One block serves a two-jaw air gripper as cylinder, jaw guide and mount. In mm from the centre of the rear face, z forward, jaws along x.

- Machine: spigot 65, 2.5 deep; M6 (M5 from the front) at (±32, ±21); 5 mm pins at y ±38.
- Cap: 63.9 with O-ring, z 5 to 10.5, held by a DIN 472 65 ring.
- Piston: rim 62.6, seal 63 centred at z 16, stroke 10.5. Forward, its 61 rim reaches z 34.5 round a 41 hollow whose floor stops at z 30.5.
- Cam: rod 15.94 with 16×22×2.55 seal; head 35.94 sweeping z 39.1 to 59.6.
- Jaws: foot 24×10.96 on z 44, neck 11.96.
- Cover: 51.6×1.9, underside z 60.1, M3 screws at radius 21, -45° and 135°.
- M5 ports; two magnetic switches in 7.8×4 grooves with 6 mouths.

Air 0.6 MPa; each finger adds 644 N at z 96. Yearly need: 1,500.

The switches need a non-magnetic wall and two undercut grooves along the whole length. At 1,500 a year an extrusion die pays for those, so the blank is 6061-T6 with the grooves in it, sawn, turned and milled. Hard anodising gives the running surfaces and closes each slot by 0.03 mm, so the guide is cut 12.03 wide for 0.04 of play.

The outside is 86 mm, which leaves 1.7 mm of metal beyond the M6 threads. The cap's seat is 64 mm, and the wall behind a switch groove is 3.0 mm there: 0.6 × 32 / 3.0 = 6.4 MPa.

A trough, 39 to 62.6 mm across and up to z 35.5, takes the piston's rim with 1 mm to spare; a 26 mm pad stops the piston. Rod bore and cavity are bored in one chucking, because both guide the cam. Pockets at z 48 let M5 bolts through from the front.

CAD program (build123d, mm):

```python
"""Body."""

import math
from build123d import *

BORE = 63
ROD_BORE, CAVITY_D = 16, 36  # the cam's two bearings: its rod runs in the wall, its head in the cavity
BREAK = 0.3  # broken edge
LEAD = 0.5  # lead-in chamfer
ANODIC = 0.03  # hard anodising closes a slot or bore by this much
TAP_DRILL = {3: 2.5, 5: 4.2, 6: 5.1, 8: 6.8}
DRILL_POINT = 140
BODY_D, BODY_H = 86, 62
FACE_D, NOSE_H = 76, 2.5  # broad front chamfer
SPIGOT_D = 65  # 65 H9 centring recess
MOUTH_D = SPIGOT_D + 2 * ANODIC  # as bored: the middle of H9 once anodised
RING_Z, RING_GROOVE_D, RING_GROOVE_W = 2.5, 68, 2.65  # diameter and width to DIN 472; the lip is shorter, and carries 2 kN
SEAT_D, SEAT_Z, SEAT_LEAD = 64, 7, 1.5  # the cap's seal clears recess and ring groove, and enters its seat over a 19 degree cone
BORE_Z, BORE_LEAD = 14.7, 1.5  # the piston's seal clears seat and rear port, and enters the honed bore over a 19 degree cone
WALL_Z, CAVITY_Z = 30.5, 38.7  # faces of the dividing wall
PAD_D, PAD_H = 26, 0.5  # the piston lands on this pad of the wall
TROUGH_D, TROUGH_ID, TROUGH_Z = 62.6, 39, 35.5  # takes the piston's magnet rim when open; the closing port's drilling ends in it
TROUGH_LEAD = 0.7  # the bore ends in a 16 degree cone, which leads the split magnet into the trough if its ends lie on the bore
ROD_GROOVE_D, ROD_GROOVE_W, ROD_GROOVE_Z = 22, 2.8, 31.6  # next to the cylinder, so that the rod's bearing is one long land
ROD_MOUTH = 0.7  # lead-in for the rod; its grinding run-out stays within it
GUIDE_Z, GUIDE_W, GUIDE_H = 44, 12, 11  # T-slot: floor, width of the neck, height of the foot
FOOT_W = 24
GUIDE_FOOT_W = FOOT_W + 0.3  # the neck guides sideways; the foot's edges run clear
GUIDE_RELIEF = 0.5  # at the slot's mouths the foot bears on its two edges only
RELIEF_X = 30  # further in the floor is whole, and carries the hook's heel
MOUNT_X, MOUNT_Y = 32, 21
MOUNT_M, MOUNT_THREAD = 6, 12  # M6 from the rear, or M5 bolts right through
POCKET_W, POCKET_Z, POCKET_CORNER = 12, 48, 0.76
PIN_D, PIN_DEPTH, PIN_R = 5, 5, 38  # 5 H9 for ISO 2338 locating pins
PIN_REAMED, PIN_DRILL, PIN_DRILLED = PIN_D + ANODIC, 4.8, 6
SWITCH_ANGLE = 35  # either side of +y
SWITCH_ANGLES = (90 - SWITCH_ANGLE, 90 + SWITCH_ANGLE)
SWITCH_FLOOR, SWITCH_LIP, SWITCH_W, SWITCH_MOUTH = 35, 39, 7.8, 6  # magnetic switches slide in from the end, in their holders
SWITCH_CORNER = 0.4  # radius of the extrusion die
PORT_ANGLE = 20  # either side of -y
OPEN_PORT, CLOSE_PORT = (-90 + PORT_ANGLE, 12), (-90 - PORT_ANGLE, 35)  # angle, height
PORT_M, PORT_THREAD, PORT_DRILLED = 5, 5, 6.5  # M5 x 0.8 air ports to ISO 16030
SPOT_D, SPOT_R = 12, 42
AIR_D, AIR_R = 2, 28  # drilling from each port, and the radius at which it ends
THREAD_MOUTH = 0.4  # countersinks are this much wider than their threads
COVER_T = 1.9
RECESS_D, RECESS_Z = 52.2, BODY_H - COVER_T
SCREW_M = 3
SCREW_R, SCREW_ANGLE = 21, -45
SCREW_THREAD, SCREW_DRILLED = 5, 6.5
JAW_L = 28
MOUNTS = [(sx * MOUNT_X, sy * MOUNT_Y) for sx, sy in ((1, 1), (-1, 1), (-1, -1), (1, -1))]
PINS = [(0, PIN_R), (0, -PIN_R)]


def polar(r, angle):
    return r * math.cos(math.radians(angle)), r * math.sin(math.radians(angle))


SCREWS = [polar(SCREW_R, SCREW_ANGLE + turn) for turn in (0, 180)]
BODY_OUTSIDE = [(BODY_D / 2 - LEAD, 0), (BODY_D / 2, LEAD), (BODY_D / 2, BODY_H - NOSE_H), (FACE_D / 2, BODY_H)]
BODY_FRONT = [(RECESS_D / 2 + BREAK / 2, BODY_H), (RECESS_D / 2, BODY_H - BREAK / 2), (RECESS_D / 2, RECESS_Z), (CAVITY_D / 2 + LEAD, RECESS_Z),
              (CAVITY_D / 2, RECESS_Z - LEAD), (CAVITY_D / 2, CAVITY_Z), (ROD_BORE / 2 + BREAK, CAVITY_Z), (ROD_BORE / 2, CAVITY_Z - ROD_MOUTH)]
SEAT_R = (SEAT_D + ANODIC) / 2
BODY_REAR = [(MOUTH_D / 2 + BREAK, 0), (MOUTH_D / 2, 2 * BREAK), (MOUTH_D / 2, SEAT_Z - SEAT_LEAD), (SEAT_R, SEAT_Z), (SEAT_R, BORE_Z - BORE_LEAD),
             (BORE / 2, BORE_Z), (BORE / 2, WALL_Z - TROUGH_LEAD), (TROUGH_D / 2, WALL_Z), (ROD_BORE / 2 + BREAK, WALL_Z),
             (ROD_BORE / 2, WALL_Z + BREAK)]
TROUGH = [(PAD_D / 2, WALL_Z), (PAD_D / 2, WALL_Z + PAD_H), (TROUGH_ID / 2, WALL_Z + PAD_H), (TROUGH_ID / 2, TROUGH_Z), (TROUGH_D / 2, TROUGH_Z),
          (TROUGH_D / 2, WALL_Z)]


def half_section(points):
    with BuildSketch(Plane.XZ) as section:
        with BuildLine():
            Polyline(*points, close=True)
        make_face()
    return section.sketch


def groove(d0, d1, z, width):
    return half_section([(d0 / 2, z), (d1 / 2, z), (d1 / 2, z + width), (d0 / 2, z + width)])


def point_length(d):
    return d / 2 / math.tan(math.radians(DRILL_POINT / 2))


def blind_hole(d, depth, drill, drilled, mouth):
    """Tool body of a countersunk hole, tapped or reamed to depth and drilled further; it points down from z = 0."""
    with BuildPart(mode=Mode.PRIVATE) as hole:
        revolve(half_section([(0, 0), (mouth / 2, 0), (d / 2, (d - mouth) / 2), (d / 2, -depth), (drill / 2, -depth), (drill / 2, -drilled),
                              (0, -drilled - point_length(drill))]), Axis.Z)
    return hole.part


def tapped_hole(m, depth, drilled, mouth=None):
    return blind_hole(m, depth, TAP_DRILL[m], drilled, mouth or m + THREAD_MOUTH)


def drilling(d, depth):
    with BuildPart(mode=Mode.PRIVATE) as hole:
        revolve(half_section([(0, 0), (d / 2, 0), (d / 2, -depth), (0, -depth - point_length(d))]), Axis.Z)
    return hole.part


def port_plane(angle, z):
    return Plane(origin=(*polar(SPOT_R, angle), z), x_dir=(0, 0, 1), z_dir=(*polar(1, angle), 0))


def switch_groove(outer):
    """Outline of one switch groove that opens toward +x."""
    half = [(outer, SWITCH_MOUTH / 2), (SWITCH_LIP, SWITCH_MOUTH / 2), (SWITCH_LIP, SWITCH_W / 2), (SWITCH_FLOOR, SWITCH_W / 2)]
    return half + [(x, -y) for x, y in reversed(half)]


def bolt_pocket():
    """Tool body of one pocket that opens toward +x."""
    with BuildPart(mode=Mode.PRIVATE) as pocket:
        with BuildSketch():
            SlotCenterPoint((POCKET_W / 2, 0), (0, 0), POCKET_W)
        extrude(amount=BODY_H)
        fillet(pocket.faces().sort_by(Axis.Z)[0].edges(), POCKET_CORNER)
    return pocket.part


with BuildPart() as body:
    revolve(half_section(BODY_OUTSIDE + BODY_FRONT + BODY_REAR[::-1]), Axis.Z)
    revolve(groove(SPIGOT_D, RING_GROOVE_D, RING_Z, RING_GROOVE_W), Axis.Z, mode=Mode.SUBTRACT)
    revolve(groove(ROD_BORE, ROD_GROOVE_D, ROD_GROOVE_Z, ROD_GROOVE_W), Axis.Z, mode=Mode.SUBTRACT)
    revolve(half_section(TROUGH), Axis.Z, mode=Mode.SUBTRACT)
    # Switch grooves, formed by the extrusion die
    for angle in SWITCH_ANGLES:
        with BuildSketch(Plane.XY.rotated((0, 0, angle))) as channel:
            Polygon(*switch_groove(BODY_D / 2 + 1), align=None)
            fillet(channel.vertices().filter_by_position(Axis.X, SWITCH_FLOOR, SWITCH_LIP), SWITCH_CORNER)
        extrude(amount=BODY_H, mode=Mode.SUBTRACT)
    # T-slot; the edges of its roof are broken to clear the ground corners of the jaws
    with BuildSketch(Plane.YZ) as guide:
        with Locations((0, GUIDE_Z)):
            Rectangle(GUIDE_FOOT_W, GUIDE_H + ANODIC, align=(Align.CENTER, Align.MIN))
            Rectangle(GUIDE_W + ANODIC, BODY_H, align=(Align.CENTER, Align.MIN))
        chamfer(guide.vertices().group_by(Axis.Y)[-2].sort_by(Axis.X)[1:3], BREAK)
    extrude(amount=BODY_D, both=True, mode=Mode.SUBTRACT)
    with BuildSketch(Plane.XY.offset(GUIDE_Z)):
        with PolarLocations(RELIEF_X, 2):
            SlotOverall(JAW_L, GUIDE_W + ANODIC, align=(Align.MIN, Align.CENTER))
    extrude(amount=-GUIDE_RELIEF, mode=Mode.SUBTRACT)
    # Bolt pockets, open to the side
    with Locations(*[Location((x, y, POCKET_Z), math.degrees(math.atan2(y, x))) for x, y in MOUNTS]):
        add(bolt_pocket(), mode=Mode.SUBTRACT)
    # Rear face: mounting threads and locating holes
    with Locations(*[Location((x, y, 0), (180, 0, 0)) for x, y in MOUNTS]):
        add(tapped_hole(MOUNT_M, MOUNT_THREAD, POCKET_Z), mode=Mode.SUBTRACT)
    with Locations(*[Location((x, y, 0), (180, 0, 0)) for x, y in PINS]):
        add(blind_hole(PIN_REAMED, PIN_DEPTH, PIN_DRILL, PIN_DRILLED, PIN_D + 2 * BREAK), mode=Mode.SUBTRACT)
    with Locations(*[(x, y, RECESS_Z) for x, y in SCREWS]):
        add(tapped_hole(SCREW_M, SCREW_THREAD, SCREW_DRILLED), mode=Mode.SUBTRACT)
    # Air ports and their drillings
    for port in (OPEN_PORT, CLOSE_PORT):
        with BuildSketch(port_plane(*port)):
            Circle(SPOT_D / 2)
        extrude(amount=BODY_D / 2 - SPOT_R + 1, mode=Mode.SUBTRACT)
        with Locations(port_plane(*port)):
            add(tapped_hole(PORT_M, PORT_THREAD, PORT_DRILLED), mode=Mode.SUBTRACT)
            add(drilling(AIR_D, SPOT_R - AIR_R), mode=Mode.SUBTRACT)

result = body.part
```
